An air actuator needs a positive stop at each end of its 90° turn. This part rides on the upright pinion and runs against two fixed M8 screws.

Measured from the pinion's axis:
- The pinion has a square, 23.5 mm across flats and 29 mm over the corners, 9.8 mm high above a shoulder.
- Both screws point the same way, one 18 mm to the left and one 18 mm to the right, both 5.5 mm above the shoulder. Their ends normally lie 12 mm short of the axis. Setting them moves each end between 10.8 and 13.8 mm, which gives about 5° either way.
- The part turns in a round pocket of 52 mm, with 10.5 mm of height above the shoulder, and is put in through that same 52 mm bore.

At 8 bar the actuator drives it onto a screw with 283 Nm. The nearest edge of a screw is 14 mm out, so the force can reach 20.2 kN, at every stroke. It runs greased, inside the housing. Quantity: 3,000 a year.

Both stops can be one flat plate, since the screws lie at the same height. It is laser cut from 10 mm C45, which nearly fills the height, and its eye is then broached to 23.66 mm.

The outline is a 25 mm radius lobe with two stop faces at right angles, each 12 mm from the axis. With the screws at their normal setting each face meets its screw squarely, exactly 90° apart. The lobe clears the pocket by 1 mm.

Elsewhere the radius drops to 17.5 mm. The inner corner of a screw set fully in is √(14² + 10.8²) = 17.7 mm from the axis, so the hub just passes it. A larger hub would rub.

The eye's corners are cut off at 29.1 mm across. That clears the pinion's corners by 0.05 mm a side and leaves 2.8 mm of wall.

On the 36.6 mm² of an M8 screw, 20.2 kN is 552 MPa. Soft C45 would dent, so the cam is hardened to about 40 HRC, then nickel plated.

CAD program (build123d, mm):

```python
"""Stop cam."""

import math
from build123d import *

CUT = Mode.SUBTRACT
CAM_T = 10
CAM_R = 25
CAM_HUB_R = 17.5
CAM_FACE = 12
CAM_SQUARE = 23.5


def outline(corners, plane=Plane.XY):
    """A face from corners (u, v), or (u, v, radius) where they are rounded."""
    anticlockwise = sum(a[0] * b[1] - a[1] * b[0] for a, b in zip(corners, corners[1:] + corners[:1])) > 0
    with BuildSketch(plane) as face:
        Polygon(*[c[:2] for c in corners][::1 if anticlockwise else -1], align=None)
        for u, v, radius in (c for c in corners if len(c) == 3):
            fillet(face.vertices().sort_by_distance((u, v, 0))[0], radius)
    return face.sketch


def polar(radius, angle):
    return radius * math.cos(math.radians(angle)), radius * math.sin(math.radians(angle))


def square_eye(half, cut):
    """A broached square whose corners are cut off."""
    return [polar(math.hypot(half, cut), 90 * k + s * math.degrees(math.atan2(cut, half))) for k in range(4) for s in (-1, 1)]


CAM_HALF = CAM_SQUARE / 2 + 0.08
CAM_EYE = square_eye(CAM_HALF, 8.75)


def stop_cam_outline():
    with BuildSketch() as face:
        Circle(CAM_R)
        with Locations((-CAM_FACE, -CAM_FACE)):
            Rectangle(2 * CAM_R, 2 * CAM_R, align=Align.MIN, mode=Mode.INTERSECT)
        Circle(CAM_HUB_R)
    return face.sketch


with BuildPart() as cam:
    with BuildSketch():
        add(stop_cam_outline())
        add(outline(CAM_EYE), mode=CUT)
    extrude(amount=CAM_T)

result = cam.part
```
